- Closes a servo motor's rear; carries the fixed rear bearing and the encoder. 100,000 a year.
- Datum: shaft axis and mounting face, z rearward, angles from +x.
- Frame: rear face z 71, bore 55.4, free to z 65.6. M3 threads at (-16, 26.1) and every 90°. A 2 mm dowel stands 3 proud at (12.7, 27.2).
- Bearing: 28 x 8, z 68 to 76. Its clamp plate has M2 threads on radius 17.5 at 45°, 165°, 285°.
- Encoder carrier: 46 across, seat z 78; pegs 1.95 x 1.5 on radius 20.4 at 90°, 315°; M2.5 screws to z 71.5 on radius 19.5 at 15°, 135°, 255°.
- Cover: rim z 76, bore 52.5; M3 screws at (16, 26.1) and every 90°.
- O-rings 53 x 1.5 and 50 x 1.5 seal both bores.
- A 16 mm hub turns through it.
- Bearing load: 126 N across, 163 N rearward.
- Stay within 60 square; keep 9 mm circles at (±24.75, ±24.75) free for keys.

The bracket has to centre a bearing between two sealed bores, so it is die-cast in A380 and turned from both sides.

A 55.36 spigot enters the frame. A plain land of 2.1 ahead of its O-ring groove does the centring. The dowel's hole lets the bracket on in one way only.

The bearing sits in a hub 33 across, which leaves 2.5 of wall, against a shoulder that takes the rearward 163 N. The seat begins at z 68.15, so the ring stands 0.15 proud and the clamp plate grips the ring first.

Round the hub, a 3.5 web carries the encoder. The peg holes are blind, 2.1 deep at most, so they open no way from the motor into the encoder's chamber.

The frame screws' heads sit in notches with floors at z 72.8. An M3 cap head then ends at 75.8, just under the cover's rim. The hollow between hub and spigot is cast, with 3° of draft and bosses only where screws pass.

The part in build123d (millimetres):

```python
"""Rear bracket."""

from math import atan2, cos, degrees, hypot, radians, sin, tan
from build123d import *

size = 60
flat_w, barrel_r, shoulder_r, root_r = 39, 30.5, 1.8, 1.5
frame_end = 71
bracket_end = 76
bracket_draft = 1.2
bracket_inset = 0.4
lobe_x, lobe_y = 16, 26.1  # a screw in each shoulder: bracket and cover screws take turns
notch_r = 3.2
bracket_notch_z = 72.8
lead_in = 0.4
m3_clear = 3.4
m2_clear = 2.4
pin_d = 2
pin_room = 2.1
seat_fit = 0.012
rear_od = 28
rear_w = 8
rear_z = 68
hub_od, web_z, web_end, web_bore, abutment_d, abutment_relief = 33, 74.5, 78, 17, 24, 0.5
retainer_r = 17.5
retainer_angle = 45
boss_r = 3.2
ring_proud = 0.15  # the outer ring stands out of its seat, so that the retainer grips the narrowest bearing too
hub_face = rear_z + ring_proud
spigot_d, spigot_id, spigot_l, spigot_play = 55.4, 49.4, 5, 0.04  # a plain land of 2.1 ahead of the O-ring centres the bracket
cover_bore, lip_l, lip_play = 52.5, 4.5, 0.2
groove_w = 2
groove_depth = 1.15
frame_groove_z = 68.5
cover_groove_z = 77.3
dowel_at = (12.7, 27.2)
rear_end = rear_z + rear_w
register_d = 46.2
locator_r = 20.4
locator_angles = (90, 315)
locator_depth, locator_drill_l = 1.8, 2.1  # blind in the bracket, which keeps the encoder's chamber shut off from the motor
encoder_r, encoder_angle, encoder_boss_z = 19.5, 15, 72


def polar(r, angle):
    return r * cos(radians(angle)), r * sin(radians(angle))


def around(x, y, count):
    """A point and its copies, evenly spaced about the axis."""
    return [polar(hypot(x, y), degrees(atan2(y, x)) + 360 * k / count) for k in range(count)]


bracket_screws = around(-lobe_x, lobe_y, 4)
cover_screws = around(lobe_x, lobe_y, 4)
retainer_screws = around(*polar(retainer_r, retainer_angle), 3)
encoder_screws = around(*polar(encoder_r, encoder_angle), 3)
locators = [polar(locator_r, angle) for angle in locator_angles]
CMIN = (Align.CENTER, Align.CENTER, Align.MIN)
CMAX = (Align.CENTER, Align.CENTER, Align.MAX)


def level(z):
    return Plane.XY.offset(z)


def turned(*profile):
    """A body of revolution about Z from (radius, z) corners; a third number rounds that corner."""
    with BuildPart() as body:
        with BuildSketch(Plane.XZ) as section:
            with BuildLine():
                Polyline(*[corner[:2] for corner in profile], close=True)
            make_face()
            for r, z, radius in (corner for corner in profile if len(corner) == 3):
                fillet(section.vertices().sort_by_distance((r, z, 0))[0], radius)
        revolve(axis=Axis.Z)
    return body.part


def body_section(inset):
    """The barrel and its four flats, inset from the flange's 60 mm."""
    across, flat = size - 2 * inset, flat_w - 2 * inset
    with BuildSketch() as section:
        Circle(barrel_r - inset)
        Rectangle(across, across, mode=Mode.INTERSECT)
        Rectangle(across, flat)
        Rectangle(flat, across)
        fillet([v for v in section.vertices() if abs(hypot(v.X, v.Y) - barrel_r + inset) < 0.001], root_r + inset)
        fillet([v for v in section.vertices() if abs(hypot(v.X, v.Y) - hypot(across, flat) / 2) < 0.001], shoulder_r - inset / 2)
    return section.sketch


def notches(hand, z, depth, draft):
    """Room for a screw's head in every other shoulder, open to the flat, to the corner and to the rear."""
    reach = 12
    with BuildPart() as cuts:
        with BuildSketch(level(z)):
            with PolarLocations(0, 4):
                with Locations((hand * (lobe_x - notch_r + reach / 2), lobe_y - notch_r + reach / 2)):
                    RectangleRounded(reach, reach, notch_r)
        extrude(amount=depth, taper=-draft)
    return cuts.part


def drafted_body(inset, start, end, draft):
    """A length of the body's section, narrowing toward the rear."""
    with BuildPart() as body:
        for z in (start, end):
            with BuildSketch(level(z)):
                add(body_section(inset + (z - start) * tan(radians(draft))))
        loft(ruled=True)
    return body.part


def bracket_body(stock=0):
    with BuildPart() as body:
        add(drafted_body(bracket_inset, frame_end - stock, bracket_end + stock, bracket_draft))
        add(notches(-1, bracket_notch_z, bracket_end - bracket_notch_z + 1, 2), mode=Mode.SUBTRACT)
    return body.part


def bracket_pocket():
    """The cast hollow between bearing hub and spigot, less the bosses for retainer and encoder screws."""
    mouth, lean = frame_end - spigot_l - 1, tan(radians(3))
    with BuildPart() as hollow:
        add(turned((hub_od / 2 - (rear_z - mouth) * lean, mouth), (spigot_id / 2 + lean, mouth),
                   (spigot_id / 2 - (web_z - mouth - 1) * lean, web_z), (hub_od / 2 + (web_z - rear_z) * lean, web_z)))
        fillet(hollow.edges().group_by(Axis.Z)[-1], 1)
        for places, top, r in ((retainer_screws, rear_z - 0.5, boss_r), (encoder_screws, encoder_boss_z, boss_r + 0.4)):
            with Locations(*[(x, y, top) for x, y in places]):
                Cone(r, r + (web_z + 1 - top) * lean, web_z + 1 - top, align=CMIN, mode=Mode.SUBTRACT)
    return hollow.part


def spigot(r, root_z, tip_z, groove_z, bore_r):
    """A pilot with a lead-in and an O-ring groove, from its root to its tip: (radius, z)."""
    way = 1 if tip_z > root_z else -1
    near, far = (groove_z, groove_z + groove_w)[::way]
    floor = bore_r - groove_depth
    return [(r, root_z), (r, near), (floor, near), (floor, far), (r, far), (r, tip_z - way * lead_in), (r - lead_in, tip_z)]


front_spigot = spigot((spigot_d - spigot_play) / 2, frame_end, frame_end - spigot_l, frame_groove_z, spigot_d / 2)
rear_spigot = spigot((cover_bore - lip_play) / 2, bracket_end, bracket_end + lip_l, cover_groove_z, cover_bore / 2)
bracket_bore = [
    (rear_od / 2 + lead_in, hub_face), ((rear_od + seat_fit) / 2, hub_face + lead_in), ((rear_od + seat_fit) / 2, rear_end), (abutment_d / 2, rear_end),
    (abutment_d / 2, rear_end + abutment_relief), (web_bore / 2, rear_end + abutment_relief), (web_bore / 2, web_end)]

tip, lip = frame_end - spigot_l, bracket_end + lip_l
with BuildPart() as bracket:
    add(bracket_body())
    add(turned(*front_spigot, (hub_od / 2 + 6, tip), (hub_od / 2 + 6, hub_face), (0, hub_face), (0, frame_end)))
    add(turned(*rear_spigot, (register_d / 2 + lead_in, lip), (register_d / 2, lip - lead_in), (register_d / 2, web_end), (0, web_end), (0, bracket_end)))
    add(bracket_pocket(), mode=Mode.SUBTRACT)
    add(turned((0, hub_face), *bracket_bore, (0, web_end)), mode=Mode.SUBTRACT)
    for places, d in ((bracket_screws, m3_clear), (retainer_screws, m2_clear), (cover_screws, 3), (encoder_screws, 2.5), ([dowel_at], pin_room)):
        with Locations(*[(x, y, web_end) for x, y in places]):
            Cylinder(d / 2, web_end - rear_z, align=CMAX, mode=Mode.SUBTRACT)
    with Locations(*[(x, y, web_end) for x, y in locators]):
        Cylinder(pin_d / 2, locator_depth, align=CMAX, mode=Mode.SUBTRACT)
        Cylinder(pin_d / 2 - 0.1, locator_drill_l, align=CMAX, mode=Mode.SUBTRACT)

result = bracket.part
```
